This is the nose of a small pig-shaped toy car, and the first thing to hit a wall when the car, about 100 g, runs into one at 0.58 m/s. It must read as a pig's nose with two nostrils, and a child must not be able to pick it off.

- Seat in the face: an oval 11.9 mm wide and 8.1 mm high that leans back 10 degrees toward the top.
- In the seat's floor, two round 2.0 mm holes, 2.8 mm left and right of the oval's centre and 0.3 mm above it, open to 2.5 mm deep, parallel to the car's length.
- It may stand out up to 4.5 mm from the seat's centre.
- The face around it is glossy ABS, so a sink mark would show.
- Needed: 200,000 a year.

ABS matches the face, so one solvent glue bonds both, and it moulds with a clean surface. The oval is 11.6 × 7.8 mm at the seat, which leaves 0.15 mm all round, and its back is cut at the same 10 degrees.

Two 1.8 mm pegs enter the holes with 0.1 mm of room a side. They stop the nose turning and add glue area, and their bevelled ends help them in.

It stands 3.4 mm out at the centre. A solid block that thick would sink, so it is hollow from behind, with a rim about 1.1 mm wide at the sides. The nostrils are 2.1 × 2.8 mm and 1 mm deep, and 1.2 mm of plastic is left between each and the hollow. They lie over the pegs.

The front edge is rounded to 1.2 mm, so the nose meets a wall without a sharp corner. The mould can feed through the end of a peg, where the gate mark stays hidden.

The model, in build123d:

```python
"""Snout. The origin is the centre of its seat; z points out of the face and y up."""

import math
from build123d import *

RIB = 1.1
LEAD_IN = 0.3
SNOUT = (11.6, 7.8)
SNOUT_CORNER = 2.6
SNOUT_LEAN = 10
SNOUT_H = 3.4
SNOUT_FACE_LEAN = 6
SNOUT_R = 1.2
SNOUT_CORE = 1.2
NOSTRIL = (2.1, 2.8)
NOSTRIL_AT = (2.8, 0.3)
NOSTRIL_DEPTH = 1
NOSTRIL_R = 0.25
PEG_D = 1.8
PEG_L = 1.8
SIDES = (1, -1)


def tan(angle):
    return math.tan(math.radians(angle))


def polar(radius, angle):
    return radius * math.cos(math.radians(angle)), radius * math.sin(math.radians(angle))


def outline(*points):
    with BuildSketch() as shape:
        with BuildLine():
            Polyline(*points, close=True)
        make_face()
    face = shape.face()
    return face if face.normal_at().Z > 0 else -face


def turned(points):
    """A solid of revolution about z from its half section."""
    with BuildPart() as body:
        with BuildSketch(Plane.XZ):
            add(outline(*points))
        revolve(axis=Axis.Z)
    return body.part


def oval(half, front, rear, corner, count=40):
    """Points round a full oval; front and rear are its reach toward -y and +y (here down and up), and corner is its squareness at each."""
    points = []
    for k in range(count):
        c, s = polar(1, 90 + 360 * k / count)
        n = corner[s > 0]
        r = (abs(c) ** n + abs(s) ** n) ** (-1 / n)
        points.append((half * r * c, (rear if s > 0 else front) * r * s))
    return points


def loop(points):
    """The face inside a smooth closed curve."""
    return Face(Wire([Edge.make_spline(points, periodic=True, parameters=list(range(len(points) + 1)))]))


SNOUT_BACK = Plane((0, 0, 0), x_dir=(1, 0, 0), z_dir=(0, tan(SNOUT_LEAN), 1))  # its leaning seat, in its own frame
PEGS = [(side * NOSTRIL_AT[0], NOSTRIL_AT[1]) for side in SIDES]


def snout_body(end, grow=0, draft=2):
    """The snout's oval from its seat to `end`."""
    sections = []
    for z in (-2, end):
        half, high = (size / 2 + grow - z * tan(draft) for size in SNOUT)
        sections.append(loop([(x, y, z) for x, y in oval(half, high, high, (SNOUT_CORNER, SNOUT_CORNER), 24)]))
    with BuildPart() as body:
        loft(sections, ruled=True)
        split(bisect_by=SNOUT_BACK, keep=Keep.TOP)
    return body.part


with BuildPart() as snout:
    add(snout_body(SNOUT_H + 1))
    split(bisect_by=Plane((0, 0, SNOUT_H), z_dir=(0, tan(SNOUT_FACE_LEAN), 1)), keep=Keep.BOTTOM)
    fillet(snout.faces().sort_by(Axis.Z)[-1].edges(), SNOUT_R)
    with BuildSketch(Plane.XY.offset(SNOUT_H - NOSTRIL_DEPTH)):
        with Locations(*PEGS):
            Ellipse(NOSTRIL[0] / 2, NOSTRIL[1] / 2)
    extrude(amount=2 * NOSTRIL_DEPTH, mode=Mode.SUBTRACT)
    fillet(snout.edges(Select.NEW), NOSTRIL_R)
    with BuildSketch(Plane.XY.offset(SNOUT_CORE)):  # cored from behind
        RectangleRounded(SNOUT[0] - 2 * RIB, SNOUT[1] - 2 * RIB, 2.4)
    extrude(amount=-3, mode=Mode.SUBTRACT)
    with Locations(*PEGS):
        add(turned([(0, SNOUT_CORE), (PEG_D / 2, SNOUT_CORE), (PEG_D / 2, LEAD_IN - PEG_L), (PEG_D / 2 - LEAD_IN, -PEG_L), (0, -PEG_L)]))

result = snout.part
```
